The last link of each digit on a child's prosthetic hand does the gripping. It turns 85° on the link behind it.

Take the joint's axis as datum, x toward the wrist, z out of the finger's back. The other link enters as a tongue 5.4 mm wide and 6 mm in radius. When the digit is straight, that link offers stop faces at x = 5.05 mm, up to z = 7. Its lower edge, then at x = 5.55, z = −6, meets this piece's underside at 85° and ends the turn. A snap pin 11 mm long goes through: 4.2 mm round, 3.2 mm across flats, with a head 5.6 x 3.2 x 1.2 mm, its long side along z. Its far end is split into two prongs, one above the other, each with a barb: 4.5 mm over both, with their shoulders 9.8 mm from the head's outer face, after a neck 3.4 mm high and 1.7 mm long.

Two cords end in this piece and must be tied to it. A 0.9 mm tendon arrives from x = 3.5, z = −4.1 and pulls up to 100 N; a 1.0 mm elastic arrives over the axis at z = 4.1, with 0.6 N. Objects, and the opposing thumb, are met about 33 mm ahead of the axis and well below it. Dry indoor use; 100 a year.

Two things size this piece: the tendon's 100 N, and a pad low enough to meet the thumb. It is PLA, printed on its back so that the layers run along the fork. The bent tip then rises only 37° from the bed, and needs support under it.

The fork is 11 mm wide with a 6 mm slot, which leaves cheeks of 2.5 mm. Its bore follows the pin's flats, a recess takes the head, and two ledges hold the barbs. The rear of the cheeks is cut flat at x = 5, to meet the other link's stops.

Each cord is tied round a bar across a pocket 4.4 mm wide, one on top and one underneath. The bar is 2.6 mm along the pull and 2 mm thick. At 100 N it bends with 100 x 4.4 / 8 = 55 N mm, or 24 MPa, and its layers lie along it.

Ahead of the bars the tip bends down to a rounded pad, 13.8 mm below the axis. It narrows to about 7.5 mm at the end.

The model, in FreeCAD:

```python
"""Fingertip."""

import math
import FreeCAD as App
import Part
from FreeCAD import Vector

GAP = 0.3  # between printed faces that pass each other
FIT = 0.2  # a side, round pins and slides
PIN_D = 4.2
PIN_THICK = 3.2
HEAD_W, HEAD_LONG = 5.6, 1.2
NECK_LONG = 1.7  # the barbs pass the joint's bore freely, and snap over two flat ledges in the last wall
BARB_OVER = 0.15
BARB_LONG = 1.2
CATCH = 0.35
ON_EDGE = App.Rotation(Vector(0, 1, 0), 90)  # the pin stands so that both its prongs bear a knock on the open finger, and the tendon's pull
LEAD_IN = 0.3
JOINT_R = 6
FINGER_W, TONGUE_W = 11, 5.4
SLOT_W = TONGUE_W + 2 * GAP
RIM_GAP = 0.7  # round each joint's rim; more than the pin's play of 0.45, so that the cords draw the joint onto its pin
CORD_Z, TUNNEL_D = 4.1, 1.6  # elastic over the pins, tendon under them
WING = 5
TIP_BEND, TIP_LONG, TIP_W = 21.5, 39.5, 7.5
PAD_AT, PAD_R = (-33, -8.6), 5.2
POCKET_W, POCKET_FROM, POCKET_TO, POCKET_FLOOR = 4.4, -10.5, -19.8, 1.8
BAR_X, BAR_W, BAR_H = -16, 2.6, 2
FINGER_PIN_AT = App.Placement(Vector(0, -FINGER_W / 2, 0), ON_EDGE)


def rounded(before, corner, after, radius):
    """The arc that rounds a corner between two straight lines."""
    a = (before - corner).normalize()
    b = (after - corner).normalize()
    half = a.getAngle(b) / 2
    inward = (a + b).normalize()
    reach = radius / math.tan(half)
    middle = corner + inward * (radius / math.sin(half) - radius)
    return Part.Arc(corner + a * reach, middle, corner + b * reach)


def pin_hole(length):
    """The room for a snap pin along +y: a recess for its head, the bore with its lead-in, two ledges for its barbs, and a recess in which they are pinched to take it out.
    The bore follows the pin's flats, and bears on them."""
    bore, seat, mouth = PIN_D / 2 + FIT, length - BARB_LONG - GAP, HEAD_LONG
    wide, thick = HEAD_W + 2 * FIT, PIN_THICK + 2 * FIT

    profile = Part.makePolygon([
        Vector(0, mouth - GAP, 0),
        Vector(0, mouth - GAP, bore + LEAD_IN + GAP),
        Vector(0, mouth + LEAD_IN, bore),
        Vector(0, length + GAP, bore),
        Vector(0, length + GAP, 0),
        Vector(0, mouth - GAP, 0),
    ])
    hole = Part.Face(profile).revolve(Vector(0, 0, 0), Vector(0, 1, 0), 360)
    hole = hole.common(Part.makeBox(2 * PIN_D, 3 * length, thick, Vector(-PIN_D, -1.5 * length, -thick / 2)))

    ledge_x, ledge_long = PIN_D / 2 + BARB_OVER - CATCH, NECK_LONG - 2 * GAP
    for x in (ledge_x, -ledge_x - 2):
        hole = hole.cut(Part.makeBox(2, ledge_long, PIN_D, Vector(x, seat - ledge_long, -PIN_D / 2)))

    head = Part.makeBox(wide, HEAD_LONG + 1, thick, Vector(-wide / 2, -1, -thick / 2))
    pinch = Part.makeBox(wide, length + GAP - seat, thick, Vector(-wide / 2, seat, -thick / 2))
    return hole.fuse([head, pinch]).removeSplitter()


def make_fingertip():
    """Origin on the joint's axis."""
    nose = Vector(-TIP_LONG, 0, -9.2)
    crook_end = Vector(-TIP_BEND + 3, 0, -JOINT_R)
    crook = Part.BSplineCurve()
    crook.interpolate(
        Points=[
            nose,
            Vector(PAD_AT[0] - 3.5, 0, PAD_AT[1] - PAD_R + 1),
            Vector(PAD_AT[0] + 1, 0, PAD_AT[1] - PAD_R),
            Vector(-26.5, 0, -9.6),
            crook_end,
        ],
        InitialTangent=Vector(0, 0, -1),
        FinalTangent=Vector(1, 0, 0),
    )
    heel = math.sqrt(JOINT_R ** 2 - WING ** 2)
    fork_start, fork_end = Vector(0, 0, -JOINT_R), Vector(WING, 0, heel)
    fork = Part.Arc(fork_start, Vector(JOINT_R, 0, 0), fork_end)
    top = Vector(WING, 0, JOINT_R)
    bend = Vector(-TIP_BEND, 0, JOINT_R)
    end = Vector(-TIP_LONG, 0, -7.7)
    bend_arc = rounded(top, bend, end, 8)
    end_arc = rounded(bend, end, nose, 2.5)
    outline = [
        crook,
        Part.LineSegment(crook_end, fork_start),
        fork,
        Part.LineSegment(fork_end, top),
        Part.LineSegment(top, bend_arc.StartPoint),
        bend_arc,
        Part.LineSegment(bend_arc.EndPoint, end_arc.StartPoint),
        end_arc,
        Part.LineSegment(end_arc.EndPoint, nose),
    ]
    side = Part.Face(Part.Wire([curve.toShape() for curve in outline]))
    tip = side.extrude(Vector(0, FINGER_W, 0)).fuse(side.extrude(Vector(0, -FINGER_W, 0))).removeSplitter()

    # it narrows toward the end
    z = JOINT_R + 1
    near, far = Vector(JOINT_R + 1, FINGER_W / 2, z), Vector(-TIP_LONG - 1, TIP_W / 2, z)
    curve = Part.BSplineCurve()
    curve.interpolate(
        Points=[near, Vector(-8, FINGER_W / 2 - 0.05, z), Vector(-TIP_BEND, FINGER_W / 2 - 0.6, z), far],
        InitialTangent=Vector(-1, 0, 0),
        FinalTangent=Vector(-1, -0.08, 0),
    )
    edge = curve.toShape()
    plan = Part.Wire([
        edge,
        Part.makeLine(far, Vector(far.x, -far.y, z)),
        edge.mirror(Vector(0, 0, 0), Vector(0, 1, 0)),
        Part.makeLine(Vector(near.x, -near.y, z), near),
    ])
    tip = tip.common(Part.Face(plan).extrude(Vector(0, 0, -TIP_LONG)))

    # the long edges on both sides, but not those at the back of the wings
    rim = [
        e for e in tip.Edges
        if abs(e.CenterOfMass.y) > 3 and not (e.CenterOfMass.x > WING - 0.1 and e.CenterOfMass.z > heel)
    ]
    tip = tip.makeFillet(1, rim)

    # the fork's slot, with a notch for the elastic
    half, end = SLOT_W / 2, -JOINT_R - RIM_GAP
    corners = [(JOINT_R + 1, half), (end, half), (end - 2, 0.9), (end - 2, -0.9), (end, -half), (JOINT_R + 1, -half)]
    slot = Part.makePolygon([Vector(x, y, JOINT_R) for x, y in corners + corners[:1]])
    tip = tip.cut(Part.Face(slot).extrude(Vector(0, 0, -3 * JOINT_R)))

    for way, start in ((1, POCKET_FROM), (-1, -JOINT_R)):  # a pocket with a tie bar on top, and one underneath
        pocket = Part.makeBox(
            start - POCKET_TO, POCKET_W, 8,
            Vector(POCKET_TO, -POCKET_W / 2, way * (POCKET_FLOOR + 4) - 4))
        bar = Part.makeBox(
            BAR_W, POCKET_W, 8,
            Vector(BAR_X - BAR_W / 2, -POCKET_W / 2, way * (JOINT_R - BAR_H + 4) - 4))
        tip = tip.cut(pocket.cut(bar))

    tip = tip.cut(Part.makeCylinder(TUNNEL_D / 2, 6, Vector(POCKET_FROM - 3, 0, CORD_Z - 0.4), Vector(1, 0, 0)))
    return tip.cut(pin_hole(FINGER_W).transformed(FINGER_PIN_AT.toMatrix()))


result = make_fingertip()
Part.show(result)
```
